- A lifting deck slides up and down on two vertical steel pins, 15.9 in diameter. A round bush already places one of them. This part guides the other and only keeps the deck from turning.
- The distance between the pins across the vehicle may be off by up to 2 mm either way; along the vehicle the pin must not rattle.
- The pin stands 16 mm from the inner face of a side plate, 25 thick, which can be drilled.
- Room in height: 25 mm, between the deck's beam when down and a washer on the pin's tip when up.
- Stroke 35 mm. In a hard stop the pin pushes with 4 kN along the vehicle.
- Dusty, with no regular greasing.
- 120 a year.

A second round bush would fight the first over every error in the pins' spacing, so this block has a slot. It is 16 mm wide, 0.1 mm over the pin, and 20 mm long across the vehicle, which gives the 2 mm float each way.

Steel on dry steel would gall. I make the whole block of phosphor bronze instead of lining a steel one, because a slotted liner is no stock part. The slot's flanks are flat, so the round pin bears on a line 20 mm long, not on its whole width. By Hertz's formula the push of 4 kN gives about 800 MPa there, and more at the upper edge, as the pin bends. Bronze drawn to a yield strength of 400 MPa starts to give at some 700 MPa in such a contact, so a hard stop can leave a shallow mark on the flank. The deck stays guided, but after a hard stop the pin's play along the vehicle must be checked, and the block changed if the pin rattles.

The block is 70 x 32 x 20, sawn from drawn flat bar. Half its 32 mm depth puts the slot at 16 mm from the plate, and 6 mm of wall remain beyond each end of the slot. Two M8 threads, 46 mm apart, take screws through the side plate and stay clear of the slot. The slot is drilled and milled.

The part in CadQuery (millimetres):

```python
"""Slot block. Only keeps the deck from turning, so the span of the pins is free."""

import cadquery as cq

PIN_D = 16
PIN_BLOCK = (70, 32, 20)
PIN_BLOCK_SCREWS = 46
PIN_FLOAT = 2  # one pin runs in a bush, the other in a slot that gives it so much each way along y
SIDES = (-1, 1)


def make_guide_block():
    """About a deck pin, from below; its +y face lies on the side plate."""
    length, depth, height = PIN_BLOCK
    return (
        cq.Workplane("XY")
        .box(length, depth, height, centered=(True, True, False))
        .faces(">Y")
        .workplane(centerOption="CenterOfMass")
        .pushPoints([(s * PIN_BLOCK_SCREWS / 2, 0) for s in SIDES])
        .hole(8)
    )


result = (
    make_guide_block()
    .faces(">Z")
    .workplane(centerOption="CenterOfMass")
    .slot2D(2 * PIN_FLOAT + PIN_D, PIN_D, 90)
    .cutThruAll()
)
```
